A cover is wanted for the electronics of an indoor quadcopter that sheds about 4 W and crashes often. It stands on a carrier whose top is z = 0, with four round seats 18.0 mm from the centre on the x and y axes, each 3.6 mm across at the top, 3.3 mm at the bottom and 1 mm deep. Thread-forming 2 mm screws come up through them to z = 5 and must hold the whole stack, with some 7 N in a collision. Inside lie a receiver up to z = 4 and a capacitor up to z = 6.3. A micro-USB plug, 10.6 mm wide with its top at about z = −1, enters from the 45° side, 4.7 mm off centre toward the +y axis, and a 4 mm antenna may later rise through the middle. We make 5,000 a year.

Since the screws grip nothing but this cover, it is structure as well as lid. ABS takes thread-forming screws and knocks, and it moulds well at a 1 mm wall.

Four bosses grow out of the dome's wall over the seats. Each ends in a pilot 0.8 mm long that centres the cover on the carrier. The hole is 1.6 mm at its mouth and starts at the pilot's tip, so the screw goes in by 5.8 mm, with 0.8 mm to spare at its end.

The dome is eight-sided, about 42 mm across its flats, and rises 18.5 mm above the carrier. Four short and four long slots in its upper part let the warm air out. They are cut straight up, so cavity and core can shut on each other and no slides are needed.

A notch 12 mm wide in the skirt clears the USB plug, and its top at z = −0.2 leaves room above. The cut starts 17 mm from the centre, since the wall's inside comes in to 17.25 mm at the end near the y axis. A cut from 17.5 mm would leave a feather of wall there, up to 0.25 mm thick, and an opening only 11.4 mm wide. In the middle, a collar 5 mm long with a bore of at least 4.4 mm steadies the antenna.

The part in build123d (millimetres):

```python
"""Canopy. The carrier's top, z = 0 in the brief, is at z = 12.5 here."""

import math
from build123d import *

UP = (Align.CENTER, Align.CENTER, Align.MIN)
DOWN = (Align.CENTER, Align.CENTER, Align.MAX)
DRAFT, PIN_DRAFT = 1, 0.6
CLEAR, PILOT = 0.2, 0.8  # sets the pilots' diameters at tip and root; a screw hole's share of its screw
STACK = 25.5  # standard whoop board mount: 25.5 square, M2
STACK_R = STACK / math.sqrt(2)
M2 = 2
USB_AT = (13.4, 4.7)  # on the board: a micro-B socket
CARRIER_TOP = 12.5
PILOT_D, PILOT_H = 3.2, 0.8  # the canopy's bosses enter the carrier's sleeves
CANOPY_RIM, CANOPY_WALL = 10.8, 1
CANOPY = ((21, 13.3), (14.6, 24.8), (3, 31))  # skirt, flank, top
NOTCH_W, TOP_HOLE_D, TOP_COLLAR = 7, 4.3, (6.2, 5)
USB_NOTCH = (12, 1.5)  # clears the largest standard micro-USB plug, 10.6 x 8.5
SHORT_SLOT, LONG_SLOT = (7, 14, 3.4), (11.5, 19.5, 2.6)  # from, to, width
CANOPY_BOSS_D, CANOPY_HOLE_H = 4, 6.6


def polar(radius, angle):
    return radius * math.cos(math.radians(angle)), radius * math.sin(math.radians(angle))


def tan(angle):
    return math.tan(math.radians(angle))


STACK_HOLES = [polar(STACK_R, a) for a in (0, 90, 180, 270)]


def strut(a, b, width):
    """A round-ended bar in plan."""
    with BuildSketch(mode=Mode.PRIVATE) as bar:
        SlotCenterPoint(((a[0] + b[0]) / 2, (a[1] + b[1]) / 2), b, width)
    return bar.sketch


def canopy_body(wall=0):
    """The dome, or the room in it: four barrel vaults that cut each other."""
    (skirt, skirt_z), (flank, flank_z), (top, top_z) = CANOPY
    foot = (skirt - wall + (skirt_z - CANOPY_RIM) * tan(2 * DRAFT), CANOPY_RIM)
    arc = [(skirt - wall, skirt_z - wall / 4), (flank - wall * 0.7, flank_z - wall * 0.7), (top - wall / 4, top_z - wall)]
    with BuildPart(mode=Mode.PRIVATE) as body:
        for k in range(4):
            with BuildSketch(Plane.XZ.rotated((0, 0, 22.5 + 45 * k))):
                with BuildLine():
                    Polyline((0, CANOPY_RIM), foot, arc[0])
                    ThreePointArc(*arc)
                    Line(arc[-1], (0, arc[-1][1]))
                    mirror(about=Plane.YZ)
                make_face()
            extrude(amount=2 * skirt, both=True, mode=Mode.INTERSECT if k else Mode.ADD)
    return body.part


def canopy_notches():
    with BuildPart(mode=Mode.PRIVATE) as notches:
        with Locations((0, 0, CANOPY_RIM)), PolarLocations(STACK_R + NOTCH_W / 2, 4):
            Box(NOTCH_W, NOTCH_W, CARRIER_TOP - CANOPY_RIM, align=UP)
        with Locations(Rot(0, 0, 45) * Pos(CANOPY[0][0] - 0.5, USB_AT[1], CANOPY_RIM)):  # from 17 outward: the wall's inside comes in to 17.25 at the notch's end
            Box(NOTCH_W, *USB_NOTCH, align=UP)
    return notches.part


with BuildPart(mode=Mode.PRIVATE) as bosses:
    for a in (0, 90, 180, 270):
        with BuildSketch(Plane.XY.offset(CARRIER_TOP)):
            add(strut(polar(STACK_R, a), polar(STACK_R + CANOPY_BOSS_D, a), CANOPY_BOSS_D))
        with BuildSketch(Plane.XY.offset(CANOPY[-1][1])):
            add(strut(polar(STACK_R, a), polar(STACK_R + CANOPY_BOSS_D, a), CANOPY_BOSS_D + 0.7))
        loft()
    add(canopy_body(CANOPY_WALL / 2), mode=Mode.INTERSECT)
with BuildPart() as canopy:
    add(canopy_body())
    add(canopy_body(CANOPY_WALL), mode=Mode.SUBTRACT)
    add(bosses.part)
    add(canopy_notches(), mode=Mode.SUBTRACT)
    with Locations(*[(x, y, CARRIER_TOP) for x, y in STACK_HOLES]):
        Cone((PILOT_D - CLEAR / 2) / 2, (PILOT_D + CLEAR) / 2, PILOT_H, align=DOWN)
    with Locations((0, 0, CANOPY[-1][1] - CANOPY_WALL / 2)):  # the collar that guides the video version's antenna
        Cone(TOP_COLLAR[0] / 2, TOP_COLLAR[0] / 2 + TOP_COLLAR[1] * tan(DRAFT), TOP_COLLAR[1], align=DOWN)
    with Locations((0, 0, CANOPY[-1][1])):
        Cone(TOP_HOLE_D / 2, TOP_HOLE_D / 2 + 2 * TOP_COLLAR[1] * tan(DRAFT), 2 * TOP_COLLAR[1], align=DOWN, mode=Mode.SUBTRACT)
    with BuildSketch(Plane.XY.offset(CANOPY_RIM + 3)):
        for (start, end, width), angle in ((SHORT_SLOT, 0), (LONG_SLOT, 45)):
            with PolarLocations((start + end) / 2, 4, start_angle=angle):
                SlotOverall(end - start, width)
    extrude(amount=CANOPY[-1][1], mode=Mode.SUBTRACT)
    with Locations(*[(x, y, CARRIER_TOP - PILOT_H) for x, y in STACK_HOLES]):
        Cone(M2 * PILOT / 2, M2 * PILOT / 2 - CANOPY_HOLE_H * tan(PIN_DRAFT), CANOPY_HOLE_H, align=UP, mode=Mode.SUBTRACT)

result = canopy.part
```
